This is the fixed part of a small outrunner motor that runs open to air and fresh water. z = 0 is the mounting face, with the propeller toward +z.
- Mounting: against a 3 mm flange, with M3 x 8 screws at 45°, on a cross of 16 and 19 mm diameters. The flange's wall is 16 mm from the axis.
- Shaft: 4 mm, in two 4 x 9 x 4 mm ball bearings. Rotating shoulders of 5.6 mm meet their inner rings at z = 0 and z = -23.5. The bearings must keep their radial play.
- Stator: bore 11.04 mm, from z = -11 to -23.
- The rotating can, 28 mm across, starts at z = -6.8.
- Three 2 mm leads must leave sideways without touching the can.
- Thrust is 9 N either way; torque is 0.15 N m.

Eighty are needed a year.

Everything here is concentric, so the base is turned from 6061-T6. The screw holes and lead slot are then milled, and the piece is anodised.

A 28 mm disc, 6 mm thick, takes the screws. They reach 5 mm into it and so stay clear of the can, which turns 0.8 mm behind. A slot 7 mm wide and 3 mm deep in the disc's rear face lets the three leads out side by side, in front of the can.

Behind the disc, a 12.6 mm collar ends at z = -11 and stops the stator. The 11 mm stem carries it. The bond sees 150 N mm / (5.5 mm x 415 mm²), under 0.1 MPa.

Each end has a 9.02 mm seat, 4 mm deep, against a 7.8 mm bore that backs only the outer ring. A press fit would take up the bearing's play, so the seats are a slip fit for retaining compound. The wall round the rear seat is 1 mm.

The model, in CadQuery:

```python
"""Motor base."""

import math
import cadquery as cq

M3 = 3
LEAD_IN = 0.3
MOTOR_D, MOTOR_CHAMFER, BASE_T, MOTOR_CROSS = 28, 1, 6, (16, 19)
BEARING_W = 4
BEARING_SEAT = 9.02
BEARING_SHOULDER = 7.8
STEM_D, STEM_COLLAR_D, STEM_END, LEAD_SLOT_W, LEAD_SLOT_DEPTH, LEAD_SLOT_END, LEAD_SLOT_R = 11, 12.6, -23.5, 7, 3, -7, 2.2
STATOR_TOP = -11


def polar(radius, angle):
    return radius * math.cos(math.radians(angle)), radius * math.sin(math.radians(angle))


def revolved(corners):
    """A round piece from its section (radius, z)."""
    return cq.Workplane("XZ").polyline(corners).close().revolve(360, (0, 0, 0), (0, 1, 0))


MOTOR_HOLES = [polar(MOTOR_CROSS[k % 2] / 2, 45 + 90 * k) for k in range(4)]

seat, shoulder, rim, stem = BEARING_SEAT / 2, BEARING_SHOULDER / 2, MOTOR_D / 2, STEM_D / 2
base = revolved([(seat + LEAD_IN, 0), (rim - MOTOR_CHAMFER, 0), (rim, -MOTOR_CHAMFER), (rim, -BASE_T), (STEM_COLLAR_D / 2, -BASE_T), (STEM_COLLAR_D / 2, STATOR_TOP),
                 (stem, STATOR_TOP), (stem, STEM_END + LEAD_IN), (stem - LEAD_IN, STEM_END), (seat + LEAD_IN, STEM_END), (seat, STEM_END + LEAD_IN),
                 (seat, STEM_END + BEARING_W), (shoulder, STEM_END + BEARING_W), (shoulder, -BEARING_W), (seat, -BEARING_W), (seat, -LEAD_IN)])
base = base.copyWorkplane(cq.Workplane("XY")).pushPoints(MOTOR_HOLES).hole(M3, BASE_T)
lead_slot = (
    cq.Workplane("XY", origin=(LEAD_SLOT_END - MOTOR_D / 2, 0, -BASE_T))
    .rect(MOTOR_D, LEAD_SLOT_W)
    .extrude(LEAD_SLOT_DEPTH)
    .edges("|Z")
    .fillet(LEAD_SLOT_R)
)

result = base.cut(lead_slot)
```
